A toothed belt drives each roller of an underwater cleaning robot through this piece, which also closes the outer end of the roller's tube.
Requirements, measured outward from the tube's end face:
- PVC tube, 65 mm outside and 59 mm bore; permanent joint.
- Belt: 10 mm pitch, 25 mm wide, from 3.5 to 28.5 mm; half-round teeth of 2.3 mm radius on its inner face, cords 1.2 mm above that face. 24 teeth per turn.
- A loose disc retains the belt from 29.3 mm outward; the belt must not run inward onto the tube.
- Plain bearing for a 14 mm axle: 16.06 mm outside, 7 mm long, with a flange 22 x 1 mm that ends flush at 29 mm.
- Torque up to 5.2 N m, belt load up to 200 N.
- The tube floods and drains through this end. Pool water to 35 °C.
- Quantity: 8,000 a year.

Twenty-four teeth at 10 mm pitch put the cords on a 76.4 mm circle, so the wheel's tips lie 1.2 mm lower, at 74 mm across. The grooves are round and slightly wider than the belt's teeth, and they open outward so that the mould can draw.

Injection-moulded PVC forms teeth, flange and spigot together and can be cemented to the tube. The spigot is 58.7 mm across and 14 mm long. At 5.2 N m the cement sees 5,200 / 29.3 / 2,580 = 0.07 MPa. A 78 mm flange keeps the belt off the tube, and the toothed face is 26 mm wide for the 25 mm belt.

A solid body would sink as it cooled and spoil the pitch. It is therefore cored from both sides, leaving about 2 mm under the grooves, six spokes and a 2.5 mm web with six 8 mm drain holes. The bearing's seat is reamed, under a 1 mm recess that takes its flange.

The part in CadQuery (millimetres):

```python
"""Roller wheel."""

from math import pi, radians, tan
import cadquery as cq

WHEEL_DRAFT = 0.8
CORE_DRAFT = 0.6
CORNER_R = 1.3
BUSH_D = 16
BUSH_L = 7
LEAD_IN = 0.5
TUBE_D = 65
TUBE_WALL = 3
TUBE_SPIGOT, VENT_D, VENT_R = TUBE_D - 2 * TUBE_WALL - 0.3, 8, 21.5
FLANGE_R, FLANGE_T, TEETH_W, WEB_T = 39, 3, 26, 2.5
BELT_PITCH = 10
BELT_CORD = 1.2
BELT_TOOTH = 2.3
ROLLER_TEETH = 24
ROLLER_R = ROLLER_TEETH * BELT_PITCH / (2 * pi)


def slope(angle):
    return tan(radians(angle))


def post(d, start, end, draft=CORE_DRAFT):
    """A boss or core pin along z: d across at start, narrowing by the draft toward end."""
    length = abs(end - start)
    cone = cq.Solid.makeCone(
        d / 2, d / 2 - length * slope(draft), length, cq.Vector(0, 0, start), cq.Vector(0, 0, end - start)
    )
    return cq.Workplane(obj=cone)


def block(w, h, start, end, draft=CORE_DRAFT, turn=0):
    """A rib along z: w by h at start, narrowing by the draft toward end."""
    less = abs(end - start) * slope(draft)
    return (
        cq.Workplane("XY", origin=(0, 0, start))
        .rect(w, h)
        .workplane(offset=end - start)
        .rect(w - 2 * less, h - 2 * less)
        .loft(ruled=True)
        .rotate((0, 0, 0), (0, 0, 1), turn)
    )


def rounded_core(core, mouth, radius=CORNER_R):
    """Rounds all edges of each pocket but those of its mouth, which lies at z = mouth."""
    return core.edges().filter(lambda e: abs(e.Center().z - mouth) > 0.01).fillet(radius)


def grooves(teeth, start, end):
    """The round grooves of a toothed wheel, which widen toward end."""
    tip = teeth * BELT_PITCH / (2 * pi) - BELT_CORD
    groove = post(2 * BELT_TOOTH + 0.8, start, end, -CORE_DRAFT).val()
    return cq.Workplane("XY").polarArray(tip, 0, 360, teeth, rotate=False).eachpoint(lambda loc: groove.moved(loc))


def wheel_core(hub, rim, mouth, floor, spokes=6, spoke_t=2, draft=WHEEL_DRAFT):
    """The round-cornered pockets in one side of a moulded wheel, between hub, rim and spokes."""
    core = post(2 * rim, mouth, floor, draft).cut(post(2 * hub, floor, mouth, draft))
    for k in range(spokes // 2):
        core = core.cut(block(2 * rim + 2, spoke_t, floor, mouth, turn=360 * k / spokes))
    return rounded_core(core, mouth)


def bush_seat(face, end):
    """A plain bearing's seat under its flange, and the core behind it."""
    way = 1 if end > face else -1
    floor = face + way * BUSH_L
    r, core_r = BUSH_D / 2, BUSH_D / 2 + 0.1
    return (
        cq.Workplane("XZ")
        .polyline([
            (0, face),
            (r + LEAD_IN, face),
            (r, face + way * LEAD_IN),
            (r, floor),
            (core_r, floor),
            (core_r + abs(end - floor) * slope(WHEEL_DRAFT), end),
            (0, end),
        ])
        .close()
        .revolve(360, (0, 0), (0, 1))
    )


def vents(start, end):
    """Windows between a roller end's spokes: the tube floods and drains through them."""
    vent = post(VENT_D, start, end, 1).val()
    return cq.Workplane("XY").polarArray(VENT_R, 30, 360, 6, rotate=False).eachpoint(lambda loc: vent.moved(loc))


tip, spigot, top = ROLLER_R - BELT_CORD, TUBE_SPIGOT, FLANGE_T + TEETH_W
result = (
    post(2 * tip, FLANGE_T, top)
    .cut(grooves(ROLLER_TEETH, FLANGE_T, top))
    .union(post(2 * FLANGE_R, 0, FLANGE_T))
    .union(post(spigot, 0, -14))
    .cut(wheel_core(10.8, spigot / 2 - 2.3, -15, (FLANGE_T - WEB_T) / 2))
    .cut(wheel_core(10.8, tip - 4.7, top + 1, (FLANGE_T + WEB_T) / 2))  # the rim under the teeth is cored to an even wall
    .cut(post(22.8, top + 1, top - 1))
    .cut(bush_seat(top - 1, -15))
    .cut(vents(-1, 4))
)
```
